This carriage joins four guide blocks and a ball nut to the load on a covered linear axis; 120 are needed a year. With heights from the axis's seat and widths from its centre line, the rails lie at ±34 mm, the blocks (42 x 32 mm, M3 on 20 x 25 mm, grease port in the middle) have their tops at 26 mm, the nut's axis is at 34 mm (body 28 x 47 mm, four M5 on a 38 mm circle), and the load sits at 72 mm on M5 screws at ±31 and ±56 mm along the travel and ±55 mm across, with a 5 mm dowel midway on each side. It runs in a channel 104 mm wide inside with its floor at 11 mm and walls 45 mm high, under a cover 97 mm wide whose sides end at 54.5 mm, and bears 216 N of weight, moments of 20 N m along and 26 N m across the travel, and 4.3 kN from the nut at a stall; a sensor flag on M3 screws 9 mm apart rides on one side.

The load sits outside the cover and the guides inside, so the section needs two ears that rise through the slots beside the cover. I mill it from solid 6061: ears and holes from above, block seats from below, then the nut's bore from the end, and last the grease galleries and the flag's holes from the sides.

The ears are 10 mm thick, 1.5 mm clear of the cover and 1 mm above the channel's walls. The nut hangs lower than the block tops, so a 35 mm wide belly reaches down between the blocks with 0.5 mm on each side. It leaves 5.75 mm of metal under the 28.5 mm bore and holds the nut's lower screws.

At 128 mm long, the block centres are 85 mm apart. The 20 N m moment then puts 20 / 0.085 = 235 N on each pair. The block screws are sunk 14.5 mm, so short M3 screws reach. A drilled gallery leads from the outside of each ear to each block's grease port, so greasing needs no dismantling.

The model, in FreeCAD:

```python
"""Long carriage."""

import math
import FreeCAD as App
import Part
from FreeCAD import Vector

PITCH = {3: 0.5, 4: 0.7, 5: 0.8, 6: 1, 8: 1.25, 16: 2}
TAP_DRILL = {3: 2.5, 4: 3.3, 5: 4.2, 6: 5, 8: 6.8, 16: 14}
TAP_DEPTH = {3: 8, 4: 10, 5: 12, 6: 14, 8: 19}
CLEAR = {3: 3.4, 4: 4.5, 5: 5.5, 6: 6.6, 8: 9}
COUNTERBORE = {3: 6.1, 4: 7.6, 5: 9.5, 6: 11, 8: 14.5}
DOWEL, DOWEL_LENGTH = 5, 16  # ISO 2338
LEAD_IN = 0.5
DOWEL_SEAT = DOWEL_LENGTH / 2 + 0.5
AXIS_Z = 34
RAIL_Y = 34
BLOCK, BLOCK_HOLES, BLOCK_TOP = (42, 32, 12), (20, 25), 26
SCREW_D = 16
BALL_NUT_D, BALL_NUT_L, BALL_NUT_FLANGE, BALL_NUT_PCD = 28, 57, (48, 40, 10), 38  # DIN 69051 form B
SHORT_CARRIAGE, LONG_CARRIAGE = 86, 128
EAR_SCREWS = {SHORT_CARRIAGE: (-31, 31), LONG_CARRIAGE: (-56, -31, 31, 56)}
EAR_Y, EAR_W, EAR_LOW, EAR_TOP, CARRIAGE_W, CARRIAGE_TOP, BELLY_W, BELLY_LOW = 55, 10, 46, 72, 102, 53, 35, 14
BLOCK_SCREW_SINK = 14.5
GREASE_Z = 49.5
GREASE_WAY = 2.5
NIPPLE_THREAD = 4
FLAG_AT = 9
FLAG_SCREW_Z = 56
FLAG_HOLES = 9
SIDES = {  # outward normal of each side
    "+X": Vector(1, 0, 0), "-X": Vector(-1, 0, 0), "+Y": Vector(0, 1, 0),
    "-Y": Vector(0, -1, 0), "+Z": Vector(0, 0, 1), "-Z": Vector(0, 0, -1),
}


def on(side, level, points):
    """Places on a face that looks toward side; points give the two other coordinates, in the order x, y, z.

    Each place is a point and the direction into the material.
    """
    k, into = "XYZ".index(side[1]), SIDES[side] * -1
    return [(Vector(*p[:k], level, *p[k:]), into) for p in points]


def pair(pitch, about=0):
    return about - pitch / 2, about + pitch / 2


def grid(us, vs):
    return [(u, v) for u in us for v in vs]


def corners(width, height=None, about=(0, 0)):
    return grid(pair(width, about[0]), pair(height or width, about[1]))


def bolt_circle(diameter, about=(0, 0)):
    return corners(diameter / math.sqrt(2), about=about)


def symmetric(half):
    """An outline from its right half."""
    return [*half, *[(-u, v) for u, v in reversed(half) if u]]


def drill(body, places, diameter, depth, point=False):
    body = body.cut([Part.makeCylinder(diameter / 2, depth, at, into) for at, into in places])
    if point:
        height = diameter / 2 / math.tan(math.radians(70))
        body = body.cut([Part.makeCone(diameter / 2, 0, height, at + into * depth, into) for at, into in places])
    return body


def tap(body, places, size, depth=None):
    """A blind tapped hole, drilled three pitches deeper than its thread."""
    depth = depth or TAP_DEPTH[size]
    body = drill(body, places, TAP_DRILL[size], depth + 3 * PITCH[size], point=True)
    return drill(body, places, size, depth)


def counterbore(body, places, size, through, sink=None):
    body = drill(body, places, CLEAR[size], through)
    return drill(body, places, COUNTERBORE[size], sink or size + 0.5)


def seat(body, places, diameter, depth):
    """A fitting bore with its lead-in."""
    body = drill(body, places, diameter, depth)
    return body.cut([Part.makeCone(diameter / 2 + LEAD_IN, diameter / 2, LEAD_IN, at, into) for at, into in places])


def dowel_hole(body, places):
    body = drill(body, places, DOWEL - 0.2, DOWEL_LENGTH / 2 + 2, point=True)
    return seat(body, places, DOWEL, DOWEL_SEAT)


def block_places(carriage):
    return corners(carriage - BLOCK[0] - 1, 2 * RAIL_Y)


def block_screws(carriage):
    return [p for at in block_places(carriage) for p in corners(*BLOCK_HOLES, about=at)]


def grease_ports(carriage):
    points, side = grid(pair(carriage - BLOCK[0] - 1), [GREASE_Z]), EAR_Y + EAR_W / 2
    return on("-Y", -side, points) + on("+Y", side, points)


length = LONG_CARRIAGE

half, ear_in, ear_out = length / 2, EAR_Y - EAR_W / 2, EAR_Y + EAR_W / 2
outline = symmetric([(BELLY_W / 2, BELLY_LOW), (BELLY_W / 2, BLOCK_TOP), (CARRIAGE_W / 2, BLOCK_TOP),
                     (CARRIAGE_W / 2, EAR_LOW), (ear_out, EAR_LOW), (ear_out, EAR_TOP), (ear_in, EAR_TOP),
                     (ear_in, CARRIAGE_TOP)])
profile = Part.makePolygon([Vector(-half, y, z) for y, z in [*outline, outline[0]]])
slide = Part.Face(profile).extrude(Vector(length, 0, 0))
slide = seat(slide, on("+X", half, [(0, AXIS_Z)]), BALL_NUT_D + 0.5, BALL_NUT_L - BALL_NUT_FLANGE[2] + 1)
slide = drill(slide, on("+X", half, [(0, AXIS_Z)]), SCREW_D + 3, length)
slide = tap(slide, on("+X", half, bolt_circle(BALL_NUT_PCD, (0, AXIS_Z))), 5)
slide = counterbore(slide, on("+Z", CARRIAGE_TOP, block_screws(length)), 3, CARRIAGE_TOP - BLOCK_TOP, BLOCK_SCREW_SINK)
slide = tap(slide, on("+Z", EAR_TOP, grid(EAR_SCREWS[length], pair(2 * EAR_Y))), 5, 11)
slide = dowel_hole(slide, on("+Z", EAR_TOP, grid([0], pair(2 * EAR_Y))))
slide = tap(slide, on("-Y", -ear_out, grid(pair(FLAG_HOLES, FLAG_AT - half), [FLAG_SCREW_Z])), 3, 6)
slide = drill(slide, grease_ports(length), TAP_DRILL[4], ear_out - RAIL_Y + 2, point=True)  # a gallery to each guide block
slide = drill(slide, grease_ports(length), 4, NIPPLE_THREAD + 2)
slide = drill(slide, on("-Z", BLOCK_TOP, block_places(length)), GREASE_WAY, GREASE_Z - BLOCK_TOP)

result = slide.removeSplitter()
Part.show(result)
```
